This wall closes the outer end of an anaerobic chamber; the product has a left and a right one, so 100 a year. Take y back and z up from the chamber's lower front corner, taken sharp.

It meets the end of a 12 mm thick acrylic shell, 515 mm high and 620 mm deep, whose front leans back 6 degrees with outside corners of 24 mm radius. An air duct runs inside from y = 526 to 610.

Through the wall go:
- a condenser body, 50 mm (y) x 70 mm (z) with 6 mm corner radii, centred at (568, 345), with M4 screws 24 mm to each side and 46 mm above and below;
- two G1/2 valves with 9 mm threads, at (300, 465) and (380, 455);
- gas to a relief tank outside, whose 6 mm passage starts at (125, 442).

Inside there is moist gas at 37 °C, peaking at 1.3 kPa.

A flat plate does this job: 10 mm acrylic, routed to the shell's outline so that its edge finishes flush and can be cemented all round.

The thickness holds the full 9 mm of the valve threads. It is also enough for the pressure. Taken as a strip over the 491 mm between floor and roof, the wall sees 6 x (0.0013 x 491² / 8) / 10² = 2.4 MPa, and the front edge helps to carry it.

The condenser's cut-out is 52 x 72 mm, 1 mm clear all round, with 6 mm corner radii that a router bit can follow. It lies in the middle of the duct, 16 mm from either side. The gas hole is 7 mm against the tank's 6 mm passage, so half a millimetre of error in placing the tank doesn't narrow the way out.

Every hole goes straight through, so the same plate serves the left and the right end.

CAD program (CadQuery, mm):

```python
"""Outer wall. x is the brief's y; y is the brief's z plus 5, as it counts from 5 mm below the chamber."""

from math import radians, tan
import cadquery as cq

SIDES = -1, 1
DEPTH = 620
FOOT, ROOF, LEAN = 5, 520, 6
WALL = 10
NOSE = 24
M4_FREE = 4.5
G12 = 20.96
CONDENSER_AT, CONDENSER_CUT, BREAKER_AT = (568, 350), (52, 72), (380, 460)
CONDENSER_SCREWS = [(s * 24, t * 46) for s in SIDES for t in SIDES]
RELIEF = (300, 470)
TANK_Y = 125
TANK_Z = 50
TANK_L = 380
DIP_BORE = 7
DIP_IN = 10


def front_y(z):
    return (z - FOOT) * tan(radians(LEAN))


def holes(places, d):
    return cq.Workplane("XY").pushPoints(places).circle(d / 2).extrude(WALL)


def opening(place, size, r):
    outline = cq.Sketch().rect(*size).vertices().fillet(r)
    return cq.Workplane("XY").center(*place).placeSketch(outline).extrude(WALL)


def section():
    """A chamber seen from its end."""
    return cq.Workplane("XY").polyline(
        [(front_y(FOOT), FOOT), (DEPTH, FOOT), (DEPTH, ROOF), (front_y(ROOF), ROOF)]
    ).close()


wall = (
    section()
    .extrude(WALL)
    .faces("<X")
    .edges("|Z")
    .fillet(NOSE)
    .cut(opening(CONDENSER_AT, CONDENSER_CUT, 6))
    .cut(holes([RELIEF, BREAKER_AT], G12))
    .cut(holes([(CONDENSER_AT[0] + y, CONDENSER_AT[1] + z) for y, z in CONDENSER_SCREWS], M4_FREE))
    .cut(holes([(TANK_Y, TANK_Z + TANK_L + DIP_IN + DIP_BORE)], DIP_BORE))
)

result = wall
```
